- Job: close the end of a steel core so that a loose copper roller can't slide off it. The place is inside a horse's mouth.
- Datum: the shoulder where the 10.2 mm core steps down to a 9.03 mm spigot. The root of the step has a 0.2 mm radius.
- The roller's end is 12.6 mm across and runs up to the datum face.
- An upright tube, 13 mm outside, crosses the spigot; its nearest point is 5.6 mm outward from the datum.
- The spigot and the tube are then welded together, which needs at least 2 mm of open groove.
- Side thrust from the roller is slight. Saliva and rinsing; surface rust is accepted.
- 800 a year, two to a bit.

The shoulder sets the roller's end play, so this ring only has to sit hard against it and stay there during welding. Mild steel S235 welds readily to the steel spigot, and its rust is accepted.

It is turned, reamed and parted from bar in one chucking. The bore is reamed to a stock 9.00 mm, which gives 0.03 mm of interference on the spigot. A 0.2 mm chamfer at the front of the bore makes room for the spigot's root radius.

The outside is 12.6 mm, level with the roller's end, and the front rim is rounded to 0.4 mm for the tongue. A length of 3 mm leaves 2.6 mm to the tube for the weld groove. The back stays square, since the weld covers it; that is also the parted face, so it needs no second operation.

The part in FreeCAD (millimetres):

```python
"""Collar. It faces the roller at z = 0; the weld fills the groove between its back, the spigot and the upright tube."""

import FreeCAD as App
import Part
from FreeCAD import Vector

BAR_D, RIM_R = 12.6, 0.4  # the collar and the roller's end
COLLAR_BORE = 9
SPIGOT_R = 0.2
COLLAR_L = 3


def front_edges(shape, radius):
    return [
        e
        for e in shape.Edges
        if isinstance(e.Curve, Part.Circle)
        and e.Curve.Center.isEqual(Vector(0, 0, 0), 1e-6)
        and abs(e.Curve.Radius - radius) < 1e-6
    ]


collar = Part.makeCylinder(BAR_D / 2, COLLAR_L).cut(Part.makeCylinder(COLLAR_BORE / 2, COLLAR_L))
collar = collar.makeChamfer(SPIGOT_R, front_edges(collar, COLLAR_BORE / 2))
collar = collar.makeFillet(RIM_R, front_edges(collar, BAR_D / 2))

result = collar
Part.show(result)
```
